- Fills an opening high in the front shell of a flooded underwater vehicle, and holds the echo sounder that looks out of it.
- Datum: x to the side, y backward, z up. The opening runs, each side, through (x, z) = (34, 354), (49, 338), (38, 322), (22, 314), (11, 298), with rounded corners and 0.8 mm to spare. The shell's outside lies between y = -51 and -61 round it. The shell must come off forward with the cup in place.
- The sounder stands on a 12 mm HDPE plate, whose front face is y = -6, at (0, 319): 31 across, 49 long, with a foot flange 35 across and 3 thick. It has no screws of its own and needs a free view.
- A foam block behind the cup reaches forward to y = -37. It can be cut through where needed.
- Salt water, light knocks. 60 a year.

The sounder has only a flange, so the cup has to clamp it. A collar 38 mm across runs from 4 mm ahead of the cup's floor back to the plate. Its end is recessed by 3.3 mm for the flange, and its 31.8 mm bore holds the flange down by 1.6 mm all round. A recess of 3 mm, just as deep as the flange is thick, would not clamp surely: sintering, good to about 0.3 mm, could leave the sounder loose by that much or lift the cup off the plate. At 3.3 mm the cup always comes down on the plate, and the flange is bedded in the recess with silicone sealant, which fills the play of up to 0.6 mm.

The floor lies at y = -42 and is 3 mm thick, which leaves 2 mm to the foam. From there the dish opens outward to a rim 4 to 8 mm wide, so the sounder, which ends at y = -55, looks out freely. The rim follows the hull and stands 1 mm proud, to hide the edge of the shell. Nothing overlaps the shell, which lifts off over the cup.

Two hollow posts at (±27, 337) stand on the plate. A 3.9 mm thread-forming screw goes down each, with 4 mm of nylon under its head. Dish, collar and posts in one piece suit sintered PA12, built face up.

The part in CadQuery (millimetres):

```python
"""Sounder cup."""

import math
import cadquery as cq

LEAD_IN = 0.4
FIT = 0.2  # the play on each side of a sintered piece
CLEAR = {2.2: 2.6, 2.9: 3.3, 3: 3.4, 3.9: 4.5, 4: 4.5, 5: 5.5, 8: 9, 10: 10.2}  # clearance holes
WELL = {2.2: 5, 2.9: 6.4, 3: 6.4, 3.9: 8.5, 4: 8}  # room for head and driver
FRAME_T = 12
SEAM = FRAME_T / 2
RIM = [(0, 407), (23, 400), (45, 386), (64, 367), (81, 344), (105, 321), (134, 302), (157, 277), (169, 245), (172, 212), (164, 185),
       (144, 167), (120, 151), (101, 130), (89, 105), (69, 86), (39, 74), (0, 70)]  # top lobe, shoulder, cheek and chin
CROWN_Z = 237  # the dome is centred here
OVAL = (158, 169)  # half axes of the oval that the rim eases into toward the crown
SKIRT, DRAFT = 10, 4  # a straight, drafted skirt stands on the frame
FRONT_DEPTH, FRONT_FULL = 62, 2.1  # fullness: 2 is an ellipse, 4 nearly square
BROW = [(0, 203), (45, 207), (74, 207), (88, 192), (93, 172), (110, 156), (190, 148)]  # crease over the recessed chin
CHIN_DROP, BROW_RAMP = 0.28, 30
DISH_Z, DISH_R, DISH_RAMP, DISH_DEPTH = 312, 36, 12, 4  # shallow dish under the top recess
MERIDIANS, RINGS, POLE = 96, 34, 0.025
PLATE_T = 4
TOP_RECESS = [(34, 354, 20), (49, 338, 9), (38, 322, 14), (22, 314, 10), (11, 298, 12)]
CUP_PROUD, CUP_RIM, CUP_T, CUP_SLOPE = 1, 3, 3, 0.8
TOP_FLOOR = -42
TOP_WELLS = [(-27, 337), (27, 337)]
SOUNDER_AT = (0, 319)
LAMP_D = 31
LAMP_FLANGE = (35, 3)
BEDDING = 0.3  # room for sealant over the sounder's flange: as much as sintering can take from the recess


def outline(*corners):
    """A sketch through corners, with their radii."""
    points = [(u, v) for u, v, _ in corners]
    sketch = cq.Sketch().polygon([*points, points[0]])
    for u, v, radius in corners:
        sketch = sketch.vertices(cq.selectors.NearestToPointSelector((u, v, 0))).fillet(radius).reset()
    return sketch


def both_sides(half):
    """A closed outline from its right half; points on the centre line stand once."""
    return [*half, *((-x, *rest) for x, *rest in reversed(half) if x)]


def across(y):
    """The workplane at y, with x and z as its axes."""
    return cq.Workplane("XZ", origin=(0, y, 0))


def discs(spots, d, y0, y1):
    """Cylinders at spots in (x, z), from y0 to y1."""
    return across(max(y0, y1)).pushPoints(spots).circle(d / 2).extrude(abs(y1 - y0))


def ease(v, start, end):
    """0 at start, 1 at end, without a kink."""
    t = min(max((v - start) / (end - start), 0), 1)
    return t * t * (3 - 2 * t)


rim_curve = cq.Edge.makeSpline(
    [cq.Vector(x, 0, z) for x, z in [*both_sides(RIM), RIM[0]]], tangents=[cq.Vector(1, 0, 0)] * 2, scale=False
)
brow_curve = cq.Edge.makeSpline([cq.Vector(x, 0, z) for x, z in [*((-x, z) for x, z in BROW[:0:-1]), *BROW]])
brow_line = [(p.x, p.z) for p in brow_curve.positions([k / 200 for k in range(100, 201)])]


def front_height(x, z, s):
    """Over the skirt, at s of the way from crown to rim."""
    a, b = min(zip(brow_line, brow_line[1:]), key=lambda pair: math.dist(pair[0], (abs(x), z)))
    below = ((abs(x) - a[0]) * (b[1] - a[1]) - (z - a[1]) * (b[0] - a[0])) / math.dist(a, b)
    dome = (FRONT_DEPTH - SKIRT) * (1 - s ** FRONT_FULL) ** (1 / FRONT_FULL)
    return dome * (1 - CHIN_DROP * ease(below, -BROW_RAMP / 2, BROW_RAMP / 2)) - DISH_DEPTH * ease(math.hypot(x, z - DISH_Z), DISH_R, DISH_R - DISH_RAMP)


def skin_net():
    """Rings of points on the front skin, from the seam to the crown."""
    crown, net = cq.Vector(0, 0, CROWN_Z), []
    rim = rim_curve.positions([k / MERIDIANS for k in range(MERIDIANS)])
    normals = [rim_curve.tangentAt(k / MERIDIANS).cross(cq.Vector(0, 1, 0)) for k in range(MERIDIANS)]
    steps = [(1, h) for h in (0, SKIRT / 3, 2 * SKIRT / 3)] + [(1 - (1 - POLE) * (i / RINGS) ** 2.4 * (2.1 - 1.1 * i / RINGS), None) for i in range(RINGS + 1)]
    for s, level in steps:
        ring = []
        for point, normal in zip(rim, normals):
            way, reach = (point - crown).normalized(), (point - crown).Length
            oval = 1 / math.hypot(way.x / OVAL[0], way.z / OVAL[1])
            p = crown + way * (s * (oval + (reach - oval) * s ** 1.5))
            h = SKIRT + front_height(p.x, p.z, s) if level is None else level
            ring.append(p - normal * (h * s ** 3 * math.tan(math.radians(DRAFT))) - cq.Vector(0, SEAM + h, 0))
        net.append(ring)
    return net


def skin():
    """The solid under the front skin."""
    rings = skin_net()
    for end, level in ((0, -SEAM), (-1, sum(p.y for p in rings[-1]) / MERIDIANS)):
        rings[end] = [cq.Vector(p.x, level, p.z) for p in rings[end]]
    return cq.Solid.makeLoft([
        cq.Wire.assembleEdges([cq.Edge.makeSpline(ring, periodic=True, parameters=list(range(MERIDIANS + 1)))])
        for ring in rings
    ])


sketch = outline(*both_sides(TOP_RECESS))
floor = TOP_FLOOR
at = SOUNDER_AT
seat = -SEAM - PLATE_T  # where the screws' heads bear

face = sketch.faces().val()
centre = face.Center()
mouth = face.outerWire().offset2D(-CUP_RIM)[0]
bottom = mouth.translate(centre * -1).scale(CUP_SLOPE).translate(centre)
hollow = cq.Solid.makeLoft([
    mouth.moved(across(-FRONT_DEPTH - SEAM).plane.location),
    bottom.moved(across(floor).plane.location),
])

result = (
    across(floor + CUP_T)
    .placeSketch(sketch)
    .extrude(floor + CUP_T + FRONT_DEPTH + 2 * SEAM)
    .intersect(cq.Workplane(obj=skin().translate(cq.Vector(0, -CUP_PROUD, 0))))
    .cut(cq.Workplane(obj=hollow))
    .union(discs([at], LAMP_FLANGE[0] + 3, floor - 4, -SEAM))
    .union(discs(TOP_WELLS, WELL[3.9] + 3.5, floor + 1, -SEAM))
    .cut(discs(TOP_WELLS, CLEAR[3.9], seat, -SEAM))
    .cut(discs(TOP_WELLS, WELL[3.9], seat - FRONT_DEPTH, seat))
    .cut(discs([at], LAMP_FLANGE[0] + 2 * FIT, -SEAM - LAMP_FLANGE[1] - BEDDING, -SEAM))
    .cut(discs([at], LAMP_D + 2 * LEAD_IN, -FRONT_DEPTH - 2 * SEAM, -SEAM))
)
```
